Each side of the robot's round base has an upright seam where the front and rear covers meet. Fill and hide it with a trim; two per robot makes 40 a year.

Measure from the seam's centreline on the covers' outer seat. The covers are 3 mm thick. Together they leave a slot 3 mm wide through the wall, from 114 to 312 mm above the floor. A level seam crosses it at 215 mm; below that, separate lower covers meet at the slot. Their lap closes the inner 1 mm of the slot from 206 to 215 mm above the floor. The face beside it is nearly flat; at the lower end it is sunk into a bulge, 9.4 mm wide. A sensor's face begins 0.5 mm above the upper end.

The trim stays on the front cover when the rear one comes off. It may stand out by 4 mm at most, because beds and door frames brush past. It is wiped with disinfectant daily and carries no load.

A T-section suits a slot with a seat on both sides: the stem finds the slot and the head covers its edges. I cut it from an EPDM profile, which gives when a bed frame rubs along it and stands the wiping.

The stem is 3 mm wide and 3 mm deep, so it fills the slot and ends level with the inside of the covers, except at the lower covers' lap. There the slot is only 2 mm deep, and a 3 mm stem would be 1 mm too deep and hold the head off its seat. So the stem is cut back to 1.5 mm deep from 91 to 107 mm along its length; this relief lies in the middle, so either end can go up. The head is 9 mm wide, leaving 0.2 mm on each side where the seat is sunk. It stands out 2.5 mm, and its edges slope from 1 mm up to a 5 mm wide crown. A passing edge then rides over it instead of catching.

Both ends are cut square at 198 mm, the length of the slot. The section is symmetrical, so the same piece serves left and right.

The stem alone can't hold the trim once the rear cover is off, so it is glued to the front cover, along the 96 mm above the level seam. Below that it lies loose in the slot, and comes away with the front cover.

The part in CadQuery (millimetres):

```python
"""Base seam trim. x points outward from the covers' outer seat; z = 0 is the lower end, 114 above the floor."""

import cadquery as cq

WALL = 3
SEAL_W, SEAL_STEM, SEAL_Z = 9, 3, (114, 312)
RELIEF_DEPTH, RELIEF_Z = 1.5, (91, 107)  # the stem is only so deep here, to clear the lower covers' lap with either end up


def symmetric(half):
    """An outline from its left half."""
    return [*half, *[(x, -y) for x, y in reversed(half) if y]]


SEAL_SECTION = symmetric([(2.5, SEAL_W / 2 - 2), (1, SEAL_W / 2), (0, SEAL_W / 2), (0, SEAL_STEM / 2), (-WALL, SEAL_STEM / 2)])

seal = cq.Workplane("XY").polyline(SEAL_SECTION).close().extrude(SEAL_Z[1] - SEAL_Z[0])
relief = (
    cq.Workplane("XY")
    .box(2 * (WALL - RELIEF_DEPTH), SEAL_W, RELIEF_Z[1] - RELIEF_Z[0])
    .translate((-WALL, 0, sum(RELIEF_Z) / 2))
)

result = seal.cut(relief)
```
